Design a small free-running pulley for a robot thumb. It guides a 0.5 mm braided tendon past a joint, on a hardened and ground 4 mm pin.

The tendon's middle must run at a radius of 5.5 mm. It takes a full extra turn round the pulley, because the joint would otherwise lift it off in some positions. It arrives up to about 3 degrees off the pulley's plane. Peak pull is 150 N in each strand, so the pin may see 300 N. Motion is slow and back and forth, with grease.

Other pulleys sit on the same pin at a pitch of 2.025 mm and must turn independently. Eighty a year.

With 300 N on a short bore, the pulley is its own plain bearing: phosphor bronze on the hard pin, nickel-plated and greased. A ball bearing of 4 x 7 x 2 mm would fit, but carries only about 115 N at rest. The pulley is 2 mm wide, which leaves 0.025 mm to the next one.

The bore is 4.05 mm, with a 0.3 mm lead-in on one side, so 1.7 mm of it carries: 300 / (4 × 1.7) = 44 MPa at the peak, acceptable for slow, greased bronze.

The full turn sets the groove. Two strands lie side by side on the floor and need 1.0 mm, so the floor is 1.1 mm wide. The walls flare by about 12 degrees a side, more than the tendon's 3, and rise 0.7 mm above its middle, to a rim of 12.4 mm.

Groove and bore are turned and reamed in one chucking, so the groove runs true.

CAD program (CadQuery, mm):

```python
"""Joint idler."""

import cadquery as cq

LEAD_IN = 0.3
RUN = 0.05
PIN_D = 4
TENDON_D = 0.5
PULLEY_W = 2
PULLEY_RIM = 0.7
TURN_FLOOR = 1.1
RIM_LAND = 0.25
JOINT_R = 5.5


def turned(corners):
    """Revolves corners (radius, z) about z."""
    return cq.Workplane("XZ").polyline(corners).close().revolve(360, (0, 0), (0, 1))


def groove(radius, rim, floor):
    """Corners of a pulley's rim, from its upper side. The groove flares, for a tendon that comes in up to about 3 degrees off its plane."""
    half = [(radius + rim, PULLEY_W / 2), (radius + rim, PULLEY_W / 2 - RIM_LAND), (radius - TENDON_D / 2, floor / 2)]
    return [*half, *((r, -z) for r, z in reversed(half))]


radius = JOINT_R
pin = PIN_D
floor = TURN_FLOOR
lead_in = LEAD_IN

bore, side = (pin + RUN) / 2, PULLEY_W / 2
wheel = turned([(bore, side - lead_in), (bore + lead_in, side), *groove(radius, PULLEY_RIM, floor), (bore, -side)])

result = wheel
```
